This part closes a small mount on the back of a finger and holds down the necks of two air bellows, or at a digit's root of one bellows and an air fitting. The base below it is 16 x 22 mm, 16 mm along the finger, and ends on the bellows' axis, which is the datum. Its pocket, open at the top, is 13.8 x 19.8 mm with 0.9 mm corner radii. Necks of 13.2 mm, on stiff 12.4 mm inserts, enter at both ends, each with a 14.6 mm bead just behind the end wall, against which it is pulled with 12 N or more under vacuum. Between the necks the insert is up to 13.4 mm thick. At a root the air fitting passes one end wall in a neck's place, 13 mm thick there, and a 15 mm flange on it bears on that wall from inside with up to 26 N under pressure. Two pan head screws, 1.7 x 7 mm with a 3.2 mm head, stand 18 mm apart across the finger and need 5 mm of grip in the base. A resting hand lies on the part, which may rise 12 mm above the datum. 280,000 are made a year.

A round neck and a low height suggest an arch. Its outside radius is 9 mm about the bellows' axis, so it rises 9 mm of the 12 allowed, and its end edges are rounded for the resting hand. At each side a ledge 2 mm high takes a screw, which leaves 5 of its 7 mm for the base.

The hollow is 15.4 mm across, clear of the 14.6 mm beads and of the air fitting's 15 mm flange. The end walls are 1.1 mm thick with 13.16 mm seats, which squeeze the necks and stop the beads.

The recess for a screw head cuts into the foot of the arch and would break into the hollow. A pad inside, up to 6 mm long, narrows the hollow there to 13.6 mm, just clear of the 13.4 mm insert, and leaves about 0.6 mm of wall. That is the thinnest spot.

Four tapered pegs, 1.2 mm long, drop into the corners of the base's pocket and line up the two half seats before the screws go in. The piece is injection-moulded in ABS with 1° draft, but for the screw holes, which are only 2 mm deep and draw without it. The end faces of the pads stand up to 6.6 mm high and would drag on the core if they were straight. So each pad tapers by 1° at both ends, from 6 mm long at its top to 5.7 mm at the datum.

The part in CadQuery (millimetres):

```python
"""Mount cover. The upper half of a mount: an arch between two screw ledges.

x runs along the finger. z = 0 is the underside of the base; the datum, the bellows' axis, is at z = 12 (AXIS_H).
"""

import cadquery as cq

MOUNT_W = 22
MOUNT_L = 16
AXIS_H, LEDGE_H, ARCH_R = 12, 14, 9
ARCH_BLEND, ARCH_EDGE_R = 1, 0.4
WALL, DRAFT, CORNER_R = 1.1, 1, 0.8
SCREW_Y = 9
HEAD_D = 3.2
CLEAR_D = 2
ROOM_R, INSIDE_R = 7.7, 0.5
PAD_L, PAD_GAP = 6, 13.6  # a pad inside the cover backs each screw's recess
PEG_D, PEG_H, PEG_PLAY = 1.8, 1.2, 0.15
ROOT_D = 13.2
NECK_D = ROOT_D
SEAT_D = NECK_D - 0.04  # the end wall squeezes the neck onto its insert by a tenth of the neck's wall thickness


def drafted(length, width, z, amount, radius=CORNER_R):
    """A block that narrows from the level z."""
    return (
        cq.Workplane("XY", origin=(0, 0, z))
        .sketch()
        .rect(length, width)
        .vertices()
        .fillet(radius)
        .finalize()
        .extrude(amount, taper=DRAFT)
    )


def axial(d, x0, x1, z=0):
    return cq.Workplane(obj=cq.Solid.makeCylinder(d / 2, x1 - x0, cq.Vector(x0, 0, z), cq.Vector(1, 0, 0)))


def seat(closed):
    """Where the bellows' necks pass the end walls."""
    return axial(SEAT_D, -30, 0 if closed else 30, AXIS_H)


def cover_room(length):
    """The hollow of a cover: round at the beads, and oval between the screws."""
    block = drafted(length - 2 * WALL, MOUNT_W, AXIS_H, ARCH_R)
    # the pads shorten toward the datum, where the core draws out
    backing = drafted(PAD_L, MOUNT_W, -(AXIS_H + ROOM_R), ARCH_R).mirror("XY")
    oval = (
        cq.Workplane("YZ", origin=(0, 0, AXIS_H))
        .ellipse(PAD_GAP / 2, ROOM_R + 0.4)
        .extrude(PAD_L, both=True)
    )
    pads = backing.cut(oval)
    return (
        block.intersect(axial(2 * ROOM_R, -length, length, AXIS_H))
        .edges()
        .filter(lambda e: e.positionAt(0.5).z > AXIS_H + 1 and abs(e.positionAt(0.5).x) > 1)
        .fillet(INSIDE_R)
        .cut(pads)
    )


length = MOUNT_L
closed = False

block, room = drafted(length, MOUNT_W, AXIS_H, ARCH_R + 1), cover_room(length)

ledges = (
    cq.Workplane("YZ", origin=(0, 0, LEDGE_H / 2))
    .rect(MOUNT_W + 2, LEDGE_H)
    .extrude(length, both=True)
)
arch = (
    cq.Workplane("YZ", origin=(0, 0, AXIS_H))
    .circle(ARCH_R)
    .extrude(length, both=True)
    .union(ledges)
    .edges("|X")
    .filter(lambda e: abs(e.Center().y) < ARCH_R and abs(e.Center().z - LEDGE_H) < 0.01)
    .fillet(ARCH_BLEND)
)

cover = (
    block.intersect(arch)
    .edges()
    .filter(lambda e: e.positionAt(0.5).z > LEDGE_H - 0.01 and abs(e.positionAt(0.5).x) > length / 2 - 0.3)
    .fillet(ARCH_EDGE_R)
    .cut(room)
    .cut(seat(closed))
)

screws = (
    cq.Workplane("XY")
    .pushPoints([(0, SCREW_Y), (0, -SCREW_Y)])
    .circle(CLEAR_D / 2)
    .extrude(LEDGE_H + 1)
)
cover = cover.cut(screws)
for y in (SCREW_Y, -SCREW_Y):
    cover = cover.cut(
        cq.Workplane(obj=cq.Solid.makeCone(HEAD_D / 2 + 0.2, HEAD_D / 2 + 0.35, ARCH_R, cq.Vector(0, y, LEDGE_H)))
    )

inset = 2 * (WALL + PEG_PLAY) + PEG_D
for x in (-(length - inset) / 2, (length - inset) / 2):  # pegs in the base's corners
    for y in (-(MOUNT_W - inset) / 2, (MOUNT_W - inset) / 2):
        cover = cover.union(
            cq.Workplane(obj=cq.Solid.makeCone(PEG_D / 2 - 0.2, PEG_D / 2, PEG_H, cq.Vector(x, y, AXIS_H - PEG_H)))
        )

result = cover
```
